We need a brace for the corner between an upright wall and the base plate of a welded robot chassis. Both plates are 6 mm steel, and the wall stands 119 mm high.

The hard case is the front wall. A pivot seat bolted to the base plate pushes up with 4.6 kN when the loaded robot brakes, 73 mm ahead of the wall. Two braces share this, one on each side of the seat, with their middles 32 mm from the centreline. A swinging beam crosses 65 mm ahead of the wall, so stay behind it. A rubber buffer on each side begins 63 mm ahead of the wall and 38.5 mm from the centreline.

The same piece also braces each side wall, where there is more room. Four go into each robot, 6,000 a year. Indoor use.

Each brace takes half of 4.6 kN at 73 mm, a moment of 168 N m, and has to carry it up the wall instead of letting the base plate bend at the corner.

A triangular plate in the plane of the load does that. I cut it from 6 mm S355, the same as the plates it joins, so it needs only a laser and fillet welds. It fits beside the buffer.

It stands 90 mm up the wall. Over that height the nominal bending stress is 168,000 / (6 x 90²/6) = 21 MPa; the weld toes see more and need a fatigue check. Along the base it runs 62 mm, which stays 3 mm short of the beam.

The slope ends in blunt noses 12 mm wide rather than points, so the weld can run to the end without burning the tip away. Their corners are rounded by 3 mm. The piece is flat and has no hand, so one shape serves all four places.

The model, in CadQuery:

```python
"""Gusset, drawn lying flat: x runs from the wall's face along the base plate, y up the wall."""

import cadquery as cq

PLATE_T = 6
GUSSET_L = 62
GUSSET_H = 90

gusset = (
    cq.Workplane("XY")
    .polyline([(0, 0), (GUSSET_L, 0), (GUSSET_L, 12), (12, GUSSET_H), (0, GUSSET_H)])
    .close()
    .extrude(PLATE_T)
    .edges("|Z and (not <X) and (not <Y)")
    .fillet(3)
)

result = gusset
```
